- Catches slurry at the outlet end of a wet tile saw's deck and passes it to a hose. It must run empty, or grit sets in it.
- Datum: the floor of a groove in each of two side beams. The grooves are 7 mm deep and 3 mm high; the beams' inner faces are 284 mm apart.
- The deck's underside lies 3 mm above the datum. Its outlet edge is 143.5 mm from the end plate that closes the beams.
- Each beam has a slot for M8 nuts, centred 22 mm below the datum.
- The drain hose has a 25 mm bore and hangs straight down.
- Load: about 6 L/min of gritty water, or a full trough if the hose blocks; vibration from the saw.
- Outdoors, sun and frost.
- 2,000 a year.

The grooves can carry the trough, so its rim is the main fixing: 2.6 mm thick in a 3 mm groove, and 1.5 mm short of the groove's end on each side. It slides in from the end of the beams. The play is for the sun: from 20 to 60 °C the rim, 295 mm wide, outgrows the metal frame by about 295 x 40 x (0.00012 - 0.00002) = 1.2 mm, and has 3 mm. With 0.4 mm on each side it would have only 0.8 mm, and would jam and bow. Pushed hard to one side, the rim still lies 7 - 3 = 4 mm deep in the other groove.

PP stands the water and grit, and one injection moulding gives box, rim and spigot without a joint to leak. Plain PP turns brittle in sun and frost, so the grade must be a black, UV-stabilised impact copolymer. Walls are about 2.6 mm throughout, with 2° of draft on the box and 1° on the spigot. The box is 276 x 132 mm and 62 mm deep at the drain, and holds about 1.8 litres if the hose blocks. It hangs 4 mm clear of each beam at the top.

The drain's mouth is flush with the floor, so no lip holds water back. On a flat floor a few millimetres of water could still stand, and their grit would set. So the floor and its underside fall to the drain from all sides, at 3° from the farthest corner and more steeply from the nearer walls. This lifts the floor by 8.5 mm at the foot of the walls, and costs about 0.2 litres of room. The spigot is 28 mm long and tapers from 26.2 to 25.2 mm, so the hose tightens as it is pushed on.

A 12 mm hole in each side leaves room for a rubber grommet round an M8 screw. These holes are drilled after moulding, which saves side cores in the tool.

The model, in CadQuery:

```python
"""Trough.

z = 0 is the top of the rim, 2.6 mm above the floor of the grooves. y = 0 is the middle of the box, 89.5 mm from the end plate, which lies toward +y.
"""

import cadquery as cq

BOTH = (-1, 1)
BAR_W = 50
TABLE_Z, FRAME_X, END_Y = 693, 182, 550
BEAM_W = 40
INNER_X = FRAME_X - BEAM_W
END_T = 2.5
BEAM_Y = END_Y - END_T
DECK_H = 20
DECK_Z = TABLE_Z - DECK_H
INNER_SLOT_Z = DECK_Z - BAR_W / 2
TROUGH_Y, TROUGH_Z = 458, DECK_Z - 0.4
TROUGH_W, TROUGH_L, TROUGH_DEPTH, TROUGH_WALL = 276, 132, 62, 2.6
TROUGH_FLOOR = TROUGH_WALL - TROUGH_DEPTH  # at the drain
FLOOR_FALL = 8.5  # from the foot of the walls to the drain: 3 degrees from the farthest corner
RIM_START, RIM_END = -TROUGH_L / 2 - 8, BEAM_Y - TROUGH_Y - 0.3
RIM_GROOVE, RIM_PLAY = 7, 1.5  # the rim slides in grooves of the beams, with play at each side to grow in the sun
DRAIN_AT, PIPE_D, PIPE_H = (20, 12), 25, 28  # the drain's mouth is flush with the floor
TROUGH_HOLE_D = 12
TROUGH_HOLES = [(side * TROUGH_W / 2, 0, INNER_SLOT_Z - TROUGH_Z) for side in BOTH]


def oblong(x0, x1, y0, y1, radius):
    centre = ((x0 + x1) / 2, (y0 + y1) / 2)
    return cq.Sketch().push([centre]).rect(x1 - x0, y1 - y0).reset().vertices().fillet(radius)


def floor_fall():
    """A shallow funnel from the foot of the walls down to the drain at z = 0; it shapes the floor and its underside."""
    w, length = TROUGH_W / 2 - TROUGH_WALL - 5, TROUGH_L / 2 - TROUGH_WALL - 5  # just inside the fillets
    x, y = DRAIN_AT
    mouth = oblong(x - w / 20, x + w / 20, y - length / 20, y + length / 20, 0.25)
    foot = oblong(-w, w, -length, length, 5).moved(cq.Location(cq.Vector(0, 0, FLOOR_FALL)))
    return cq.Workplane("XY").placeSketch(mouth, foot).loft()


def drain(d, z, height):
    return cq.Workplane("XY", origin=(*DRAIN_AT, z)).circle(d / 2).extrude(-height, taper=1)


def trough_room():
    w, length = TROUGH_W / 2 - TROUGH_WALL, TROUGH_L / 2 - TROUGH_WALL
    return (
        cq.Workplane("XY")
        .placeSketch(oblong(-w, w, -length, length, 10))
        .extrude(TROUGH_FLOOR + FLOOR_FALL, taper=2)
        .faces("<Z")
        .edges()
        .fillet(3)
        .union(floor_fall().translate((0, 0, TROUGH_FLOOR)))
        .union(drain(PIPE_D - 4, TROUGH_FLOOR + TROUGH_WALL, PIPE_H + 2 * TROUGH_WALL))  # starts above the sloping floor, so no lip is left
    )


def trough_moulding():
    rim = INNER_X + RIM_GROOVE - RIM_PLAY
    rim_plate = cq.Workplane("XY").placeSketch(oblong(-rim, rim, RIM_START, RIM_END, 3)).extrude(-TROUGH_WALL)
    return (
        cq.Workplane("XY")
        .placeSketch(oblong(-TROUGH_W / 2, TROUGH_W / 2, -TROUGH_L / 2, TROUGH_L / 2, 10 + TROUGH_WALL))
        .extrude(FLOOR_FALL - TROUGH_DEPTH, taper=2)
        .faces("<Z")
        .edges()
        .fillet(3 + TROUGH_WALL)
        .union(floor_fall().translate((0, 0, -TROUGH_DEPTH)))
        .union(rim_plate)
        .union(drain(PIPE_D + 1.3, TROUGH_FLOOR, PIPE_H + TROUGH_WALL))  # rooted in the sloping floor
        .cut(trough_room())
    )


part = trough_moulding()
for at, side in zip(TROUGH_HOLES, BOTH):
    part = part.cut(cq.Workplane("YZ", origin=at).circle(TROUGH_HOLE_D / 2).extrude(-side * 6))

result = part
```
